- Shields a water fitting and its hose under the crown of an aluminium tube arch.
- Datum: the tube's underside at mid-span. It is flat for 53 mm across and straight for 133 mm to each side.
- The fitting, 16 mm wide, hangs on the middle from 3 to 23 mm below the datum. Its 8 mm hose runs left and goes up into a 24 mm hole in the tube, centred 65 mm from the middle.
- The fitting goes in after the shield is fixed. It slides in from one end, 9 mm lower than its final place, and is tightened from below by a 5 mm hexagon key.
- Knocks from branches and cables, spray, heat.
- 40 a year.

The shield must cover the fitting yet let it in from the end, so it is a trough with open ends. It is laser cut from 3 mm 5052 and folded to a U. Its outer width of 53 mm stands on the tube's flat, clear of the rounded corners, and is welded there.

On its way in the fitting reaches 32 mm down. The trough is 38 mm deep outside and 35 inside, which leaves 3 mm. At the top it is 196 mm long and so runs 21 mm past the hose hole's outer edge. The floor is only 136 mm long, and the slanted ends shed whatever the arch brushes against.

A 10 mm hole in the middle of the floor admits the key and drains the trough.

The part in CadQuery (millimetres):

```python
"""Hoop saddle."""

import cadquery as cq

HOOP_TUBE = (25, 60, 2.5)
SADDLE, SADDLE_T = (98, 68, 38), 3  # half widths above and below, depth
KEY_HOLE = 10


def mirrored(half):
    """A symmetric outline from its right half."""
    return [*half, *((-u, v) for u, v in reversed(half))]


def trough(length, width, depth, radius):
    """A block hanging from z = 0, its long lower edges rounded."""
    return (
        cq.Workplane("XY", origin=(0, 0, -depth))
        .box(length, width, depth, centered=(True, True, False))
        .edges("|X and <Z")
        .fillet(radius)
    )


above, below, depth = SADDLE
half, t = HOOP_TUBE[1] / 2 - HOOP_TUBE[2] - 1, SADDLE_T

channel = trough(2 * above, 2 * half, depth, 2 * t).cut(
    trough(2 * above, 2 * (half - t), depth - t, t)
)

profile = (
    cq.Workplane("XZ")
    .polyline(mirrored([(below, -depth), (below, 2 * t + 1 - depth), (above - 8, -20), (above, 0)]))
    .close()
    .extrude(half, both=True)
    .edges("|Y")
    .filter(lambda e: abs(e.Center().z + 20) < 0.1)
    .fillet(24)
)

# the key reaches the hose elbow by this, and the saddle drains
key_hole = cq.Workplane("XY", origin=(0, 0, -depth)).circle(KEY_HOLE / 2).extrude(t)

result = channel.intersect(profile).cut(key_hole)
```
